An underwater drone is trimmed for fresh or salt water by adding or removing plates from outside, in steps of about 20 g under water. The plates stack in a 37 x 57 mm opening in the belly with 3.5 mm corner radii, against two bosses with M3 threads 20 mm either side of its centre, along the long way. Two are fitted at the factory, which makes 6,000 a year, and an owner may stack six; each step should take up little height, since the hull rests on the floor 12.5 mm below the bosses and the screw heads need 2.4 mm of that.

Little height per gram calls for a dense metal that lives in sea water bare, so the plate is stainless steel 316. It fills the opening with 0.5 mm to spare all round: 36 x 56 mm, with 3 mm corners.

At 1.5 mm thick it weighs 36 x 56 x 1.5 mm³ x 8 g/cm³ = 24 g, less the holes, and 21 g under water. Six make a stack of 9 mm. With 2.4 mm screw heads that leaves about 1 mm to the floor.

Two 3.4 mm holes clear the M3 screws, and the plate fits either way round. It is laser-cut, which needs no tool, and tumbled so that its edges are safe to handle.

The part in build123d (millimetres):

```python
"""Trim weight."""

from build123d import *

TRIM_L = 36
TRIM_W = 56
TRIM_T = 1.5
TRIM_SCREW_Y = 20
M3_CLEAR = 3.4


def pairs(places):
    """Each place on the port side and on the starboard side."""
    return [(x, side * y, *rest) for x, y, *rest in places for side in (1, -1)]


TRIM_BOSSES = pairs([(0, TRIM_SCREW_Y)])


def trim_plan():
    with BuildSketch() as plan:
        RectangleRounded(TRIM_L, TRIM_W, 3)
        with Locations(*TRIM_BOSSES):
            Circle(M3_CLEAR / 2, mode=Mode.SUBTRACT)
    return plan.sketch


with BuildPart() as weight:
    extrude(trim_plan(), amount=TRIM_T)

result = weight.part
```
